A laser ranger on a robot vacuum spins at 300 rpm and needs a light hood that keeps dust off it and lets its two eyes look out. Measured from the turntable's top face and axis, the hood locates on a raised lip of 31.3 mm outside radius, 1.5 mm high, with a 0.5 mm fillet at its root; the ranger stands 10.1 mm high, and its 7 mm eye tubes lie 7 mm each side of centre, 6 mm up, facing one way and ending 28 mm from the axis. Around it stands a window that does not turn, 35.5 mm in inside radius but 34.2 mm at one pillar; it can shift 1.6 mm toward the pillar's side, and screw heads hang 15.5 mm above the table; 200,000 hoods are needed a year.

The hood carries no load but its own spin, so a moulded PC-ABS shell with 1.6 mm walls is enough.

The outside radius is 33 mm. That leaves 2.5 mm to the window and 1.2 mm to its pillar, and still 0.9 mm opposite the pillar when the window has shifted. The height is 12.5 mm: the roof clears the ranger by 0.8 mm inside and the screw heads by 3 mm outside.

The wall slips over the turntable's lip with 0.1 mm all round, which suits a glued joint and centres the hood. Its inner foot is rounded by 0.5 mm, so that it sits down over the fillet at the lip's root.

Each eye gets a 7.5 mm hole, 0.25 mm larger all round than its tube, which ends short of the wall. These holes lie across the mould's opening direction, so slides form them. The rest draws straight, with the side wall leaning in by 0.15 mm over its height.

The part in FreeCAD (millimetres):

```python
"""Lidar head. Heights count from the floor the robot stands on; the turntable's top face lies at z = 76."""

import FreeCAD as App
import Part
from FreeCAD import Vector

SIDES = (1, -1)  # left, right


def both(*spots):
    return [(s * x, y) for s in SIDES for x, y in spots]


WALL = 3
ROOT = WALL / 4
SMALL_ROOT = 0.5
TABLE_TOP = 76
HEAD_R = 33
HEAD_TOP = 88.5
RANGER_EYE_X = 7
RANGER_EYE_Z = 82


def rim(shape, r, z):
    """The circular edges of radius r about the z axis at height z."""
    return [e for e in shape.Edges if isinstance(e.Curve, Part.Circle)
            and abs(e.Curve.Radius - r) < 1e-4 and abs(e.Curve.Center.z - z) < 1e-4]


outside = Part.makeCone(HEAD_R, HEAD_R - 0.15, HEAD_TOP - TABLE_TOP, Vector(0, 0, TABLE_TOP))
inside = Part.makeCone(HEAD_R - 1.6, HEAD_R - 1.75, HEAD_TOP - 1.6 - TABLE_TOP, Vector(0, 0, TABLE_TOP))
head = outside.cut(inside)

for r, z, corner in [(HEAD_R - 1.6, TABLE_TOP, SMALL_ROOT), (HEAD_R - 0.15, HEAD_TOP, 1),
                     (HEAD_R - 1.75, HEAD_TOP - 1.6, ROOT)]:
    head = head.makeFillet(corner, rim(head, r, z))

for x, z in both((RANGER_EYE_X, RANGER_EYE_Z)):
    head = head.cut(Part.makeCylinder(7.5 / 2, 20, Vector(x, 20, z), Vector(0, 1, 0)))

result = head
Part.show(result)
```
